Requirements for the part that keeps a slip ring's housing from turning with a cable drum:
- The slip ring is 40 mm in diameter and 42 long. Its rotor is carried by the drum shaft, which sticks out of a flat bearing plate.
- Datum: the shaft's axis and the plate's outer face. The slip ring's back face is 57 mm out, with two M4 threads 9 mm either side of the axis, level with it.
- The plate has two M4 threads 44 mm below the axis, 9 mm either side of the middle.
- The housing's lead leaves sideways and must stay free.
- Load: the ring's small friction, and a 30 N tug on the lead.
- The shaft may run out by 0.1 mm; the part mustn't force the slip ring's bearings.
- Rain and wash-down. 30 a year.

The slip ring already hangs on the shaft, so this part should stop rotation and otherwise give way. A stiff bracket would fight the shaft's run-out.

It is a strip of 2 mm stainless 304, 32 mm wide, cut by laser and bent twice into a Z. The foot goes down the plate to its two screws. The web runs out under the slip ring with 4 mm of air, and the end turns up behind it to the other two. Both sides stay open for the lead.

A 30 N tug at the end of the 59 mm web gives 1.8 N m. In the foot's screw row, where 23 mm of width is left, that is about 115 MPa, well under the sheet's yield. With its end free, the web would bend by about 0.5 mm under the same tug. But the end is screwed flat to the housing, which its bearings keep square, and that makes the web up to four times as stiff: 0.1 mm of run-out up or down loads the bearings with up to some 24 N. That is less than the tug, but it comes at every turn, so it is to be checked against the slip ring's data sheet; sideways the strip is stiffer, which is to be tested. The 4.5 mm holes let the parts find their places before tightening.

The part in CadQuery (millimetres):

```python
"""Torque tab.

The origin is the middle of the web's underside, with z up and x away from the plate:
the plate's outer face is at x = -29.5, and the shaft's axis at z = 26.
"""

import cadquery as cq

SIDES = (-1, 1)
CLEAR = {2: 2.2, 3: 3.4, 4: 4.5, 5: 5.5, 6: 6.6, 8: 9, 10: 11}  # ISO 273 medium, but M2 fine
CAGE_W = 320
SHAFT_FROM = -176
PLATE_T = 5
SLIP_L = 42
SLIP_GAP = 4
SLIP_SCREW = 9
TAB_W = 32
TAB_T = 2
TAB_DROP = 26
TAB_FOOT = 44


def bend_radius(t):
    return t if t <= 3 else 1.5 * t


TAB_SCREWS = [(s * 9, -TAB_FOOT) for s in SIDES]
TAB_WEB = SLIP_L + SLIP_GAP - SHAFT_FROM - CAGE_W / 2 - PLATE_T + TAB_T


def make_torque_tab():
    end, inner = TAB_WEB / 2, bend_radius(TAB_T)
    outer = inner + TAB_T
    top, bottom = TAB_DROP + 8, TAB_DROP - TAB_FOOT - 8

    tab = (
        cq.Workplane("XZ")
        .moveTo(-end, bottom)
        .lineTo(-end, TAB_T - outer)
        .tangentArcPoint((-end + outer, TAB_T), relative=False)
        .lineTo(end - outer, TAB_T)
        .tangentArcPoint((end - TAB_T, outer), relative=False)
        .lineTo(end - TAB_T, top)
        .lineTo(end, top)
        .lineTo(end, outer)
        .tangentArcPoint((end - outer, 0), relative=False)
        .lineTo(-end + outer, 0)
        .tangentArcPoint((-end + TAB_T, -inner), relative=False)
        .lineTo(-end + TAB_T, bottom)
        .close()
        .extrude(TAB_W / 2, both=True)
        .edges("|X and (>Z or <Z)")
        .fillet(3)
    )

    screws = [(s * SLIP_SCREW, TAB_DROP) for s in SIDES] + [(y, TAB_DROP + z) for y, z in TAB_SCREWS]
    holes = cq.Workplane("YZ").pushPoints(screws).circle(CLEAR[4] / 2).extrude(TAB_WEB, both=True)
    return tab.cut(holes)


result = make_torque_tab()
```
